Four of these hang a 660 g camera gimbal under a drone's battery tray; with 300 drones a year, that makes 1,200.

Datum is the tray's underside. The tray is 2 mm thick with a 3.2 mm hole. Directly above it is a post with an M3 thread 7 mm deep, and this part must clamp the tray against that post. At 21.5 mm below the datum comes the top of a 2 mm disc with a 3.2 mm hole, held from underneath by an M3 x 8 screw.

On the way down the part passes through a 10 mm hole in a board that floats on rubber, and the board needs at least 1 mm to sway all round. In a 5 g jolt each post takes about 8.1 N, downward or sideways at the disc. The gimbal is taken off for service, so the part must be easy to grip with a spanner in a narrow space.

A stud on top and a thread below let one piece clamp the tray and carry the disc. It is turned from 6 mm hexagon brass bar, so the whole body is a spanner grip. Across corners it measures 6.9 mm, which leaves the floating board 1.5 mm all round.

The body is 21.5 mm long, as the disc's height asks. The M3 stud is 8 mm: 2 in the tray and 6 in the post above. A relief, 2.3 mm across and 2 mm wide, sits exactly in the tray's thickness, so the body's shoulder seats flat and every turn of thread is used.

The relief is also the weakest section. Sideways, 8.1 N x 23.5 mm, from the disc to the relief's upper end, gives about 159 MPa there, even if the clamped shoulder helped nothing, and C360 bar bears that. The lower thread is 7 mm deep for the 6 mm of screw that enters it. Nickel plating keeps the brass from tarnishing.

The part in CadQuery (millimetres):

```python
"""Gimbal post. z = 0 is the body's lower end, on the disc; the tray's underside is at z = 21.5."""

import math
import cadquery as cq

PITCH = {2: 0.4, 2.5: 0.45, 3: 0.5, 4: 0.7, 5: 0.8}
TUBE = 15
PLATE = 2
PAD = 0.5
GAP = TUBE + 2 * PAD
Z_ARM = 272.5
Z_FLOOR = Z_ARM - GAP / 2                   # top of the drone's frame plate that carries the posts above the tray
Z_LOWER = Z_FLOOR - PLATE
POST_THREAD = 7
DRILL_POINT = 118
BATTERY_POST = 62
Z_TRAY = Z_LOWER - BATTERY_POST - PLATE
Z_DAMPER_BOARD = 187
DAMPER_GAP = 10
STUD_RELIEF = (2.3, 2)                      # diameter and width
Z_DISC = Z_DAMPER_BOARD - DAMPER_GAP - PLATE
GIMBAL_POST = Z_TRAY - Z_DISC - PLATE
GIMBAL_POST_AF = 6
GIMBAL_STUD = 8


def section(points):
    """The half section of a turned piece, as (radius, z)."""
    return cq.Workplane("XZ").polyline(points).close()


def tapped_depth(thread, size=3):
    """How deep a blind hole is drilled under its thread."""
    return thread + 5 * PITCH[size]


def blind_hole(size, thread):
    """A tapped hole up from z = 0: the thread at its major diameter, then the tap drill and its point."""
    core, depth = (size - PITCH[size]) / 2, tapped_depth(thread, size)
    return section(
        [(0, 0), (size / 2, 0), (size / 2, thread), (core, thread), (core, depth), (0, depth + point_length(2 * core))]
    ).revolve(360, (0, 0, 0), (0, 1, 0))


def point_length(diameter):
    return diameter / 2 / math.tan(math.radians(DRILL_POINT / 2))


top, neck, run_out = GIMBAL_POST + GIMBAL_STUD, STUD_RELIEF[0] / 2, GIMBAL_POST + STUD_RELIEF[1]
stud = section(
    [(0, GIMBAL_POST), (neck, GIMBAL_POST), (neck, run_out), (1.5, run_out), (1.5, top - 0.4), (1.1, top), (0, top)]
).revolve(360, (0, 0, 0), (0, 1, 0))

result = (
    cq.Workplane("XY")
    .polygon(6, GIMBAL_POST_AF / math.cos(math.radians(30)))
    .extrude(GIMBAL_POST)
    .union(stud)
    .cut(blind_hole(3, POST_THREAD))
)
```
